- Closes the rear of a robot joint housing, and takes heat from the driver board under it.
- Datum: the joint's axis is z; heights are from the joint's centre.
- The housing is 126 mm across. Its rim is a plane at z = 56 on the axis, rising 8° toward +x, with an O-ring groove from radius 59.75 to 61.75.
- Three M3 threads in the rim, parallel to z, at radius 54.5 and 0°, 120° and 240°. Each screw has a soft aluminium sealing washer under its head, 5.5 mm across and 0.5 mm thick.
- Board switches to cool: a row 60 mm long, square to the 120° direction and 28.5 mm from the axis, tops at z = 53.2, losing 5.6 W. A soft pad 2 mm thick lies between, to be squeezed by 0.4 mm.
- Leads and plugs reach z = 75.6 within radius 53, between the screws.
- IP54, up to 50 °C, touched by hands. 3,000 a year.

A thin lid with a cooling rib, 3,000 times a year, is a job for pressure die casting in A380; only the seam face and screw holes need cutting.

The wall is 4.2 mm at the seam, from about radius 58.8 to 63, so it covers the O-ring groove on both sides. The roof is 2 mm thick in its sunken middle, with its inside at z = 76.5, just over the leads. The outside has 1° of draft and the inside 2°.

The rib hangs from the roof to z = 54.8, which leaves the pad 1.6 mm. It is 60 × 3 mm at its tip and thickens upward with the draft. Along its 21.7 mm, 5.6 W costs about 5.6 × 0.0217 / (100 × 0.000222) = 5.5 K.

Screw heads sit in cored wells with 4 mm of metal under them, measured from the slanted seam, so one screw length serves all three. The screws stand inside the O-ring, so water in a well is kept out only by the sealing washer under the head; IP54 needs all three. A 7 mm radius softens the outer edge for hands.

CAD program (CadQuery, mm):

```python
"""Large cap."""

import math
import cadquery as cq

SLANT = 8  # of the seam between housing and cap
CAP_DRAFT = 1
CORE_DRAFT = 2
CAP_SEAT = 4  # metal under a cap screw's head
CAP_DISH = 1.5  # depth of a cap's sunken middle
CAP_ROOF = 2
BOARD_T = 1.6
TOP_POST = 8  # standoff between encoder reader and driver board
CLEAR = {2: 2.4, 2.5: 2.9, 3: 3.4, 4: 4.5, 5: 5.5, 6: 6.6, 8: 9}
HEAD = {2: 3.8, 2.5: 4.5, 3: 5.5, 4: 7, 5: 8.5, 6: 10, 8: 13}  # ISO 4762
BOARD_TURN = 30  # of a driver board from the branch

# Sizes of the large joint. z runs from the output to the cap, x along the branch
# Outside
r = 63
end = -70  # output end of the housing
seam = 56
top = 80
edge = 7  # radius of the cap's edge
dish_r = 47
cap_r, cap_m = 54.5, 3  # the cap's three screws
# Walls
cap_wall, cap_boss = 4.2, 5
# Strain wave gear, hat type, on its crossed roller bearing
gear = end + 1  # front of the circular spline
race = gear + 10
hat = race + 18
front = hat + 3  # front flange's face
# Frameless motor and its casing
stack_l, coil = 17, 5.5
casing = front + 5
journal = casing + 2  # back of the front bearing
stack = journal + 1 + coil
bulkhead = stack + stack_l + coil + 2
back = bulkhead + 11
# Brake, rotor hub, encoders and board
brake_t = 20
post_l = brake_t + 10
reader = back + post_l
board = reader + BOARD_T + TOP_POST

BRIDGE_ROW, SWITCH_H = 28.5, 1  # from the board's middle, and over its face
RIB_L, RIB_W = 60, 3  # at its tip
PAD_T = 2
PAD_SQUEEZE = 0.4


def polar(r, angle, z=0):
    return r * math.cos(math.radians(angle)), r * math.sin(math.radians(angle)), z


def slope(degrees):
    return math.tan(math.radians(degrees))


def cap_screws(lift=0):
    """The cap's three screws, where they cross the slanted seam; one stands over the branch."""
    spots = [polar(cap_r, angle) for angle in (0, 120, 240)]
    return [(x, y, seam + x * slope(SLANT) + lift) for x, y, _ in spots]


low = seam - 20
roof = top - CAP_DISH - CAP_ROOF

# The outside of a cap, run on past the seam
lean = slope(CAP_DRAFT)
skin = (
    cq.Workplane("XZ")
    .polyline([
        (0, low),
        (r + 20 * lean, low),
        (r - (top - seam) * lean, top),
        (dish_r + 1, top),
        (dish_r, top - CAP_DISH),
        (0, top - CAP_DISH),
    ])
    .close()
    .revolve(360, (0, 0, 0), (0, 1, 0))
)
skin = skin.faces(">Z").edges(cq.selectors.RadiusNthSelector(-1)).fillet(edge)
skin = (
    skin.edges("%CIRCLE")
    .filter(lambda e: dish_r - 0.1 < e.radius() < dish_r + 1.1)
    .fillet(0.8)
)

# The inside of a cap, between its screw bosses
lean = slope(CORE_DRAFT)
wall = r - cap_wall
room = (
    cq.Workplane("XZ")
    .polyline([
        (0, low),
        (wall + 20 * lean, low),
        (wall - (roof - seam) * lean, roof),
        (0, roof),
    ])
    .close()
    .revolve(360, (0, 0, 0), (0, 1, 0))
    .faces(">Z")
    .edges()
    .fillet(max(edge - cap_wall, 1))
)
boss_d = 2 * (cap_boss + (top - seam) * lean)
bosses = (
    cq.Workplane(cq.Plane(origin=(0, 0, top), xDir=(1, 0, 0), normal=(0, 0, -1)))
    .polarArray(cap_r + 5, 0, 360, 3)
    .slot2D(10 + boss_d, boss_d)
    .extrude(top + 1 - low, taper=CORE_DRAFT)
)
room = room.cut(bosses)

below_seam = (
    cq.Workplane(cq.Plane(origin=(0, 0, seam), xDir=(1, 0, slope(SLANT)), normal=(-slope(SLANT), 0, 1)))
    .rect(4 * r, 4 * r)
    .extrude(-60)
)
shell = skin.cut(room).cut(below_seam)

# Cored wells of the screw heads
for seat in cap_screws(CAP_SEAT):
    well = (
        cq.Workplane("XY", origin=seat)
        .circle(HEAD[cap_m] / 2 + 0.25)
        .extrude(top + 1 - seat[2], taper=-CORE_DRAFT)
    )
    shell = shell.cut(well)

# the rib that cools the bridge
tip = board + BOARD_T + SWITCH_H + PAD_T - PAD_SQUEEZE
rib = (
    cq.Workplane("XY", origin=polar(BRIDGE_ROW, 90 + BOARD_TURN, tip))
    .slot2D(RIB_L, RIB_W, BOARD_TURN)
    .extrude(top - CAP_DISH - CAP_ROOF / 2 - tip, taper=-CORE_DRAFT)
)
shell = shell.union(rib)
shell = (
    shell.edges()
    .filter(
        lambda e: abs(e.Center().z - roof) < 0.1
        and math.hypot(e.startPoint().x, e.startPoint().y) < dish_r
    )
    .fillet(1)
)

for seat in cap_screws(CAP_SEAT):
    shell = shell.cut(
        cq.Workplane("XY", origin=seat).circle(CLEAR[cap_m] / 2).extrude(-(CAP_SEAT + 1))
    )

result = shell
```
